Feet and fingers must not reach the spinning blades of this robotic mower from behind or from the sides, yet grass has to get in from the front and clippings out at the rear.

Your part travels with the cutter as its height is set. Measure from the blades' level and the disc's axis, in mm.
- Blade tips: radius 90. Disc: radius 70, top at 12. Hub: radius 19, top at 18.
- Motor housing above: four bosses for 3.9 screws on radius 24.2, at the front, rear, left and right, faces at 23. Its rim at 25 holds a rubber bellows' edge, radius 29 to 32 and 2.5 thick, which your part must squeeze to 2.
- Outside radius 59 the chassis comes down to 20 at the highest setting. From 102 behind the axis it slopes further down, to 2.
- The disc has 6 mm holes on radius 56. A screwdriver pushed up through one should lock it.

The ground is 30 below the blades at the lowest setting and 60 at the highest. At the sides the chassis ends in a skirt, 157 from the axis and about 59 above the ground. Thrown pebbles hit it. 20,000 a year.

The guard is a plate over the disc with a wall round the rear 210°; the front 150° stays open for the grass. The wall stands about 4 mm outside the blade tips and ends 4 mm below the blades, which leaves 26 mm to the ground at the lowest setting and 56 mm at the highest. Toes and fingers can pass under it and meet the blades 4 mm above its edge, so the guard alone does not keep them out. A deeper wall can't cure this: even one that touched the ground at the lowest setting would leave 30 mm at the highest. The chassis must therefore keep feet and fingers away from behind and from the sides. At the sides it does not yet: its skirt ends only 157 - 90 = 67 mm outside the blade tips and about 59 mm above the ground, so at the highest setting a hand passes under skirt and wall and reaches the blades. The skirt's designer is therefore asked to bring its foot to at least 170 mm from the axis and at most 35 mm above the ground, 13 mm further out and 24 mm lower, and to hold that height back to the drive wheel instead of turning up beside the disc. The mower grows no wider, and the guard keeps its shape. The skirt then ends 170 - 90 = 80 mm outside the blade tips, which is what ISO 13857 asks against feet at a slot of up to 35 mm. That holds from 14 years of age; for a child's foot the probes must show it.

From behind, the carrying handle hangs 54 mm above the ground and 204 mm from the blade tips, where the standard asks for 180 mm. Between the handle and each drive wheel the chassis leaves a gap 62 mm high and about 60 mm wide, which begins only about 170 mm from the blade tips. That is 10 mm short of the 180 mm asked there too, so the foot probes must also be tried in these two gaps.

Fingers are not kept out by the new skirt. A hand laid flat still passes under 35 mm at the sides, and under the chassis from behind, and reaches the blades. Against a hand the same standard asks for a slot of at most 20 mm, 120 mm away from the blades, and a skirt that low would catch on an uneven lawn. The lead engineer must choose between sensors that stop the blades before a hand gets there and a risk that remains, with a warning on the mower. Only the sensors would meet the brief; the warning would leave its first need unmet, so it can be chosen only if the buyer agrees to change that need.

The whole mower, with the new skirt, any such sensors and a sample of the guard, must pass the foot and finger probes at the highest setting before the guard's mould is ordered.

Fifteen slots, about 5 mm wide and open at the foot, let the clippings out at the rear.

The plate lies at 15 to 18 mm, under the chassis. In the middle it rises to 20 to 23 mm, clears the hub by 2 mm and meets the four bosses. That raised part presses the bellows' edge against the housing, and a 0.6 mm lip outside keeps the edge in place.

A socket on radius 56 at the front takes the screwdriver through the disc.

It is moulded in glass-filled polypropylene, mostly 3 mm thick, drawn downward. Resistance to thrown pebbles is to be tested.

The model, in build123d:

```python
"""Disc guard."""

from math import cos, radians, sin, tan
from build123d import *

SIDES = (-1, 1)  # left, right
WALL = 3
DRAFT = 1.5
INSIDE_R = WALL / 2
CLEAR = 4.4
DISC_R = 70
DISC_TOP = 12
LOCK_R = 56
LOCK_D = 6
CUP_Z = (25, 124)
BEAD_R, BEAD, BEAD_GAP = (30.5, 57), (3, 2.5), 2  # the bellows' two edges: radii, width and thickness, and what they are squeezed to; this part clamps the first
GUARD_R, GUARD_FOOT, GUARD_PLATE, GUARD_ARC, GUARD_SCREW_R = 97, -4, 15, 210, 24.2  # it hangs on the motor housing
GUARD_HUB = CUP_Z[0] - BEAD_GAP


def polar(r, angle):
    return r * cos(radians(angle)), r * sin(radians(angle))


def slab(corners, z0, z1, r=0, draft=DRAFT, grow=0, on=Plane.XY):
    """A drafted block with round corners: full size at z0, narrower toward z1."""
    way = 1 if z1 > z0 else -1
    points = [(x, way * y) for x, y in corners]
    clockwise = sum(a[0] * b[1] - b[0] * a[1] for a, b in zip(points, points[1:] + points[:1])) < 0
    with BuildPart() as block:
        with BuildSketch() as base:
            with BuildLine():
                Polyline(points[::-1] if clockwise else points, close=True)
            make_face()
            if grow:
                offset(amount=grow, kind=Kind.INTERSECTION)
            if r:
                fillet(base.vertices(), max(r + grow, 1))
        extrude(amount=abs(z1 - z0), taper=draft)
    return on.location * Pos(0, 0, z0) * Rot(90 - 90 * way, 0, 0) * block.part


def pad(xs, half, z0, z1, r=0, draft=DRAFT, grow=0, y=0, on=Plane.XY):
    """A rectangular slab."""
    return slab([(xs[0], y - half), (xs[1], y - half), (xs[1], y + half), (xs[0], y + half)], z0, z1, r, draft, grow, on)


def peg(at, d, z0, z1, draft=0.5, on=Plane.XY):
    """A boss or a cored hole: d across at z0, narrower toward z1."""
    base = Plane((*at, z0), x_dir=(1, 0, 0), z_dir=(0, 0, z1 - z0))
    h = abs(z1 - z0)
    return on.location * (Solid.make_cone(d / 2, d / 2 - h * tan(radians(draft)), h, base) if draft else Solid.make_cylinder(d / 2, h, base))


def bore(at, d, z0, z1, on=Plane.XY):
    return peg(at, d, z0, z1, 0, on)


def turned(profile, arc=360, start=0):
    """A body of revolution about z from (radius, z) points."""
    with BuildPart() as body:
        with BuildSketch(Plane.XZ):
            with BuildLine():
                Polyline(profile, close=True)
            make_face()
        revolve(axis=Axis.Z, revolution_arc=arc)
    return Rot(0, 0, start) * body.part


def sharp(part, inside=True, z=(-999, 999)):
    """A part's sharp inside edges, or its sharp outside ones, that lie between two heights."""
    normals, edges = {}, ShapeList()
    for face in part.faces():
        for edge in face.edges():
            normal = face.normal_at(edge @ 0.5)
            other = normals.setdefault(edge, normal)
            if normal.get_angle(other) > 30 and (normal.cross(other).dot(edge % 0.5) < 0) == inside:
                edges.append(edge)
    return edges.filter_by(lambda edge: z[0] - 0.01 < (edge @ 0.5).Z < z[1] + 0.01)


GUARD_SCREWS = [polar(GUARD_SCREW_R, a) for a in range(0, 360, 90)]

top, r, lip = GUARD_PLATE + WALL, GUARD_R, BEAD_R[0] + BEAD[0] * 0.75
hub = [(lip + 2.5, GUARD_HUB + 0.6), (lip, GUARD_HUB + 0.6), (lip, GUARD_HUB), (17, GUARD_HUB), (17, GUARD_HUB - WALL), (lip + 1.8, GUARD_HUB - WALL)]
lock = (-LOCK_R, 0)
with BuildPart() as guard:
    add(turned([*hub, (lip + 6.8, GUARD_PLATE), (DISC_R + 2, GUARD_PLATE), (DISC_R + 2.1, top), (lip + 8, top)]))
    fillet(sharp(guard.part, z=(GUARD_PLATE, GUARD_HUB - WALL)), INSIDE_R)
    add(turned([(DISC_R, top), (r + 0.3, top), (r - 0.2, GUARD_FOOT), (r - 2.6, GUARD_FOOT), (r - 2.9, GUARD_PLATE), (DISC_R, GUARD_PLATE)], GUARD_ARC, -GUARD_ARC / 2))
    fillet(sharp(guard.part, z=(GUARD_PLATE, GUARD_PLATE)), INSIDE_R)
    add(peg(lock, LOCK_D + 5, GUARD_PLATE + 1, DISC_TOP + 0.5, 1))  # a screwdriver through the disc enters this socket and locks it
    add(peg(lock, LOCK_D + 0.3, DISC_TOP, top - 1.4, 1), mode=Mode.SUBTRACT)
    gap = slab([(-2.7, GUARD_FOOT - 3), (2.7, GUARD_FOOT - 3), (2, GUARD_FOOT + 14), (-2, GUARD_FOOT + 14)], r - 6, r + 2, r=1.5, draft=0, on=Plane.YZ)
    add([Rot(0, 0, a) * gap for a in range(-42, 43, 6)], mode=Mode.SUBTRACT)  # the clippings leave between these ribs
    add([Rot(0, 0, s * GUARD_ARC / 2) * pad((DISC_R + 3, r + 5), 3, GUARD_FOOT - 1, top + 1, draft=1, y=s * 2) for s in SIDES], mode=Mode.SUBTRACT)
    add([bore(at, CLEAR, GUARD_PLATE, GUARD_HUB + 1) for at in GUARD_SCREWS], mode=Mode.SUBTRACT)

result = guard.part
```
